One open-topped box is needed for a costumed indoor robot; it houses two circuit boards with wiring 60 mm high, carries 6 N from a 176 × 140 mm lid, and bears 12 N when the robot stands upside down on its rim. From the middle of the underside, with y forward, it is held to a deck by posts (M2.5 at x -45 and 13, y 13.5 and 62.5; M3 at x ±18.5, y -42.5 and -5.5), and screw heads 5.5 mm wide stand up at (±46, -51) and (±51.5, 24). Three wire bundles with plugs up to 9.1 mm wide enter at the rear, 14 mm up, at x -34, 0 and 38; 3 mm USB leads with plugs up to 15 mm wide come over the right side at y -57 and the left at y -48; money is short.

A single box at low cost points to card: it is laser-cut flat, scored and folded, with no tool. Card of 1.5 mm gives walls that carry the lid and the upturned robot on their edges.

The outside matches the lid at 176 × 140 mm. The height is 78.5 mm, which leaves room above 60 mm of wiring. Four tabs, 18 mm long, are glued inside the end walls and close the corners, so the side walls stop short to make room for them.

The floor is clamped between posts and deck through 2.9 and 3.4 mm holes. Larger 8 mm holes let the deck's screw heads lie in the floor. At the rear, 14 mm holes pass the plugs as well as the wires. The camera's USB plug is too large for that, and both USB leads lift off with the lid, so each lead drops into a notch, 6 mm wide and 14 mm deep, that is open at the rim.

The part in CadQuery (millimetres):

```python
"""Carton."""

import math

import cadquery as cq

DECK_SCREWS = [(-46, -65), (46, -65), (-51.5, 10), (51.5, 10)]
M3_CLEAR = 3.4
M25_CLEAR = 2.9
CARD = 1.5  # thickness, and the inside radius of each fold
FOLD = 2 * CARD  # what a square fold takes, outside
CARTON_W, CARTON_L, CARTON_H, CARTON_Y = 176, 140, 78.5, -14
GLUE_LINE, TAB_L, TAB_INSET = 0.05, 18, 5  # corner tabs
NOTCH_W, NOTCH_H, RIGHT_NOTCH_Y, LEFT_NOTCH_Y = 6, 14, -57, -48  # ways in for the USB leads
WIRE_HOLE_D, WIRE_HOLE_Z, WIRE_HOLES_X = 14, 14, (-34, 0, 38)  # the plugs pass through them
HEAD_HOLE_D = 8  # the deck's screw heads lie in the carton's floor
PI_AT = (-6, 24)
PI_HOLES = [(-39 + 58 * i, -24.5 + 49 * j) for i in (0, 1) for j in (0, 1)]  # Raspberry Pi, 58 x 49
DRIVER_PITCH = 37
DRIVER_AT = (0, -38)
DRIVER_HOLES = [(i * DRIVER_PITCH / 2, j * DRIVER_PITCH / 2) for i in (-1, 1) for j in (-1, 1)]
PI_POSTS = [(PI_AT[0] + x, PI_AT[1] + y) for x, y in PI_HOLES]
DRIVER_POSTS = [(DRIVER_AT[0] + x, DRIVER_AT[1] + y) for x, y in DRIVER_HOLES]


def fold(workplane, length):
    """A square fold about the workplane's origin, from its -y side round to its +x side."""
    c = math.sqrt(0.5)
    return (
        workplane.moveTo(0, -FOLD)
        .threePointArc((FOLD * c, -FOLD * c), (FOLD, 0))
        .lineTo(CARD, 0)
        .threePointArc((CARD * c, -CARD * c), (0, -CARD))
        .close()
        .extrude(length / 2, both=True)
    )


FLOOR_X, FLOOR_Y, WALL_H = CARTON_W / 2 - FOLD, CARTON_L / 2 - FOLD, CARTON_H - FOLD
SIDE_Y = FLOOR_Y - CARD - GLUE_LINE  # the side walls stop short, so that their tabs lie inside the end walls
TAB_HALF = WALL_H / 2 - TAB_INSET
TAB_Z = FOLD + WALL_H / 2
TAB = [(0, -TAB_HALF), (0, TAB_HALF), (-TAB_L, TAB_HALF - TAB_INSET), (-TAB_L, TAB_INSET - TAB_HALF)]
WIRE_HOLES = [(x, WIRE_HOLE_Z) for x in WIRE_HOLES_X]

# floor
carton = cq.Workplane("XY").box(2 * FLOOR_X, 2 * FLOOR_Y, CARD, centered=(True, True, False))
for points, d in ((PI_POSTS, M25_CLEAR), (DRIVER_POSTS, M3_CLEAR), (DECK_SCREWS, HEAD_HOLE_D)):
    holes = cq.Workplane("XY").pushPoints([(x, y - CARTON_Y) for x, y in points]).circle(d / 2).extrude(CARD)
    carton = carton.cut(holes)

# end walls
end_wall = cq.Workplane("XY", origin=(0, CARTON_L / 2 - CARD, FOLD)).box(
    CARTON_W, CARD, WALL_H, centered=(True, False, False)
)
end = fold(cq.Workplane("YZ", origin=(0, FLOOR_Y, FOLD)), 2 * (FLOOR_X - CARD)).union(end_wall)
wire_holes = (
    cq.Workplane("XZ", origin=(0, -CARTON_L / 2, 0))
    .pushPoints(WIRE_HOLES)
    .circle(WIRE_HOLE_D / 2)
    .extrude(-CARD)
)
carton = carton.union(end).union(end.mirror("XZ")).cut(wire_holes)

# side walls, with a tab at each end
side_wall = cq.Workplane("XY", origin=(CARTON_W / 2 - CARD, 0, FOLD)).box(
    CARD, 2 * SIDE_Y, WALL_H, centered=(False, True, False)
)
tab_plane = cq.Plane(origin=(FLOOR_X, SIDE_Y, TAB_Z), xDir=(1, 0, 0), normal=(0, 0, -1))
tab = fold(cq.Workplane(tab_plane), 2 * TAB_HALF).union(
    cq.Workplane("XZ", origin=(FLOOR_X, SIDE_Y + FOLD, TAB_Z)).polyline(TAB).close().extrude(CARD)
)
side = (
    fold(cq.Workplane("XZ", origin=(FLOOR_X, 0, FOLD)), 2 * SIDE_Y)
    .union(side_wall)
    .union(tab)
    .union(tab.mirror("XZ"))
)
carton = carton.union(side).union(side.mirror("YZ"))

# notches in the side walls
for x, y in ((CARTON_W / 2, RIGHT_NOTCH_Y), (-CARTON_W / 2, LEFT_NOTCH_Y)):
    notch = cq.Workplane("XY", origin=(x, y, CARTON_H - NOTCH_H)).box(
        2 * FOLD, NOTCH_W, 2 * NOTCH_H, centered=(True, True, False)
    )
    carton = carton.cut(notch)

result = carton
```
